Under each tread of a gait trainer's base we need a support that carries a person's step into the frame. Measure y rearward from the machine's front face and z from the floor; the support stands on the tread's centre line.

It joins the front wall's rear face at y 7.5 and a cross tube whose top is at z 48, from y 205 to 265. It carries two bearing pads, 8 thick, 47 long and 140 wide, with upper faces at z 196, starting at y 7.5 and y 365. Behind them it carries the seat, also 140 wide, of a ramp that rises at 9°: the seat's lower face runs from y 416, z 170 to y 441, z 174.

A step is 1,000 N, on the tread or wholly on the ramp's seat. It may come down on the edge of pad or seat, 70 off the centre line. Behind y 400 a driven crank swings below: stay above z 136 and ahead of y 450. Make 80 a year.

Most steps come down near the centre line, so one upright plate does the job: S235, 10 mm thick, laser-cut and welded to the front wall and the cross tube. No bending is needed.

Two notches, 47 long and 8 deep, let the pads in flush with the top edge at z 196. At the rear the plate ends in a sloping nose cut to the ramp seat's 9°.

The worst step is on that nose, which overhangs the leg. At y 280 the plate is 61 mm deep and the load up to 161 mm away: 161 N m over 10 · 61² / 6 gives 26 MPa. The leg narrows to 40 mm at the tube. If it took the whole moment alone, 206 N m would give 77 MPa, and the front wall shares it.

A step on the seat's edge also tips the plate sideways, with 1,000 N · 70 mm = 70 N m. Over 40 · 10² / 6 that adds 105 MPa at the leg's foot. The leg alone would then see 182 MPa, 53 under the yield point of S235, and the front wall's share is not worked out. The seat rests on only 25 mm of the nose, and 70 N m over 25 · 10² / 6 gives 168 MPa there. This step sets the thickness: a plate of 8 mm would see 261 MPa at the leg's foot and 262 on the nose, 26 and 27 over the yield point. A wider leg would help only the foot.

Behind the leg the underside stays at z 135 to 140, and above 138 behind y 400, which clears the crank.

CAD program (build123d, mm):

```python
"""Deck rib."""

from build123d import *

SKIN = 1.5
DECK_Z = 198
DECK_T = 2
KINK_Y = 400
RAMP = 9
PLATE = 6
BULK_Y = SKIN + PLATE
CROSS_Z = 48
FRONT_CROSS_Y = 235
RIB_T, RIB_STEP = 10, 412  # at 8 thick, a step on the seat's edge would make leg and nose yield
DECK_PAD_L, DECK_PAD_T = 47, 8
DECK_PAD_Y = (BULK_Y, RIB_STEP - DECK_PAD_L)
RAMP_RIB_H = 18
RAMP_SEAT = (12, 37)
RAMP_SEAT_T = 10
X = Vector(1, 0, 0)
Z = Vector(0, 0, 1)


def outline(points, radius=0, mode=Mode.ADD):
    """A polygon in the open sketch, with rounded corners."""
    face = Face(Wire.make_polygon(points))
    add(face.fillet_2d(radius, face.vertices()) if radius else face, mode=mode)


def rectangle(u0, u1, v0, v1, radius=0, mode=Mode.ADD):
    outline([(u0, v0), (u1, v0), (u1, v1), (u0, v1)], radius, mode)


def window(u0, u1, v0, v1, radius=0):
    rectangle(u0, u1, v0, v1, radius, Mode.SUBTRACT)


def centre_ramp(level):
    """The plane of the ramp that starts from this level at the kink."""
    return Plane((0, KINK_Y, level), x_dir=X, z_dir=Z.rotate(Axis.X, RAMP))


def on_slope(along, below):
    """(y, z) of a place under the ramp strips."""
    place = centre_ramp(DECK_Z - DECK_T).from_local_coords((0, along, -below))
    return place.Y, place.Z


top, leg, (start, end) = DECK_Z - DECK_T, FRONT_CROSS_Y, (on_slope(v, RAMP_RIB_H + RAMP_SEAT_T) for v in RAMP_SEAT)
with BuildPart() as rib:
    with BuildSketch(Plane.YZ):
        outline([(BULK_Y, 160), (leg - 45, 160), (leg - 20, CROSS_Z), (leg + 20, CROSS_Z), (leg + 45, 135), (end[0], 140), end, start, (RIB_STEP, start[1]), (RIB_STEP, top), (BULK_Y, top)])
        for y in DECK_PAD_Y:
            window(y, y + DECK_PAD_L, top - DECK_PAD_T, top)
    extrude(amount=RIB_T / 2, both=True)

result = rib.part
```
